Inside a toy's body, each leg turns on a hollow plastic pivot. The upper half of the pivot's inner bearing is a rib in the body shell, and this part is the lower half. Datum: the pivot's axis; z up, x across the pivot.

- The pivot is 11.66 mm across here.
- The shell's face is at z 0, with two bosses for 2.2 mm screws at x ±10, driven from below.
- A spring above presses the pivot down. This part carries about 17 N at rest and 38 N at each click of the leg. The pivot must stay on its axis, as the click's strength depends on it.
- A 90 N pull at the wheel, 52 mm below, tilts the pivot down here. A rib further in, 0.6 mm under the pivot, then catches it.
- It must hold the leg while the body is still open.
- A battery bay lies below: stay above z -9.8 on the screws' line, rising at 45 degrees toward the body's middle.
- 400,000 a year.

With normal play, the spring would push the pivot down by half the clearance and the click would weaken. The saddle's bore is therefore 11.86 mm across, 0.2 mm over the pivot, but its centre stands 0.1 mm high. The pivot rests on the bottom of the bore exactly on its axis.

The cap is 25 mm long and 5 mm wide. Its ears are 3.5 mm thick with 2.5 mm holes 20 mm apart. The middle goes down to z -8.1, which leaves about 2.3 mm of material under the bore, and 1.2 mm chamfers clear the bay's edge.

ABS carries the spring's load. In a hard pull the cap has to give until the pivot lands on the other rib; that it does so without cracking is to be tested. The half bore is open at the top, so a plain two-part mould forms the cap. The shape is symmetrical and fits at all four legs.

The part in FreeCAD (millimetres):

```python
"""Pivot cap. A saddle under the pivot's inner end. It takes the leg's tilting moment, and holds leg and leaf in the upper shell while that is open."""

import math
import FreeCAD as App
import Part
from FreeCAD import Vector

RIB_DRAFT = 0.7
CLEAR = 2.5
PIVOT_D = 11.2
PIVOT_KEY = 6
PIVOT_LANDS = (3, 12.8)
PIVOT_PLAY = 0.2
CAP_W, CAP_T, CAP_H, CAP_CHAMFER, CAP_SCREWS = 5, 3.5, 8.1, 1.2, 20


def rod(d, at, z0, z1):
    return Part.makeCylinder(d / 2, abs(z1 - z0), Vector(*at, min(z0, z1)))


def rib(size, at, tip, root, draft=RIB_DRAFT):
    """A rib or pocket along z that has this size at its tip and grows toward its root."""
    grow = abs(root - tip) * math.tan(math.radians(draft))
    wires = []
    for z, g in ((tip, 0), (root, grow)):
        x, y = size[0] / 2 + g, size[1] / 2 + g
        corners = [Vector(at[0] + i * x, at[1] + j * y, z) for i, j in ((-1, -1), (1, -1), (1, 1), (-1, 1))]
        wires.append(Part.makePolygon(corners + corners[:1]))
    return Part.makeLoft(wires, True, True)


def pivot_d(inside):
    """The pivot's diameter, this far inside its seat."""
    return PIVOT_D + 2 * (PIVOT_KEY + inside) * math.tan(math.radians(RIB_DRAFT))


def saddle(half):
    """The cap's bore stands high by half the pivot's play, so that the detent's leaf cannot press the pivot off its axis."""
    return Part.makeCylinder((pivot_d(PIVOT_LANDS[1]) + PIVOT_PLAY) / 2, 2 * half, Vector(0, -half, PIVOT_PLAY / 2), Vector(0, 1, 0))


def rounded_rectangle(length, width, radius, z):
    x, y = length / 2 - radius, width / 2 - radius
    centres = ((x, y), (-x, y), (-x, -y), (x, -y))
    arcs = [Part.makeCircle(radius, Vector(*c, z), Vector(0, 0, 1), 90 * i, 90 * (i + 1)) for i, c in enumerate(centres)]
    edges = []
    for i, arc in enumerate(arcs):
        following = arcs[(i + 1) % 4]
        edges += [arc, Part.makeLine(arc.Vertexes[-1].Point, following.Vertexes[0].Point)]
    return Part.Wire(edges)


cap = rib((CAP_SCREWS - CAP_W, CAP_W), (0, 0), -CAP_H, 0)
cap = cap.makeChamfer(CAP_CHAMFER, [e for e in cap.Edges if e.BoundBox.ZMax < -CAP_H + 0.01])  # clear of the cells' bay
length = CAP_SCREWS + 2 * CAP_W
cap = cap.fuse(Part.makeBox(length, CAP_W, 2 * CAP_T, Vector(-length / 2, -CAP_W / 2, -CAP_T)))
cap = cap.cut(saddle(CAP_W))

inset = (CAP_H + 1) * math.tan(math.radians(RIB_DRAFT))
outline = Part.makeLoft([
    rounded_rectangle(CAP_SCREWS + CAP_W, CAP_W - 0.02, 1.5, 0),
    rounded_rectangle(CAP_SCREWS + CAP_W - 2 * inset, CAP_W - 0.02 - 2 * inset, 1.5 - inset, -CAP_H - 1),
], True, True)
cap = cap.common(outline)
cap = cap.cut([rod(CLEAR, (way * CAP_SCREWS / 2, 0), 0, -CAP_T) for way in (1, -1)])

result = cap.removeSplitter()
Part.show(result)
```
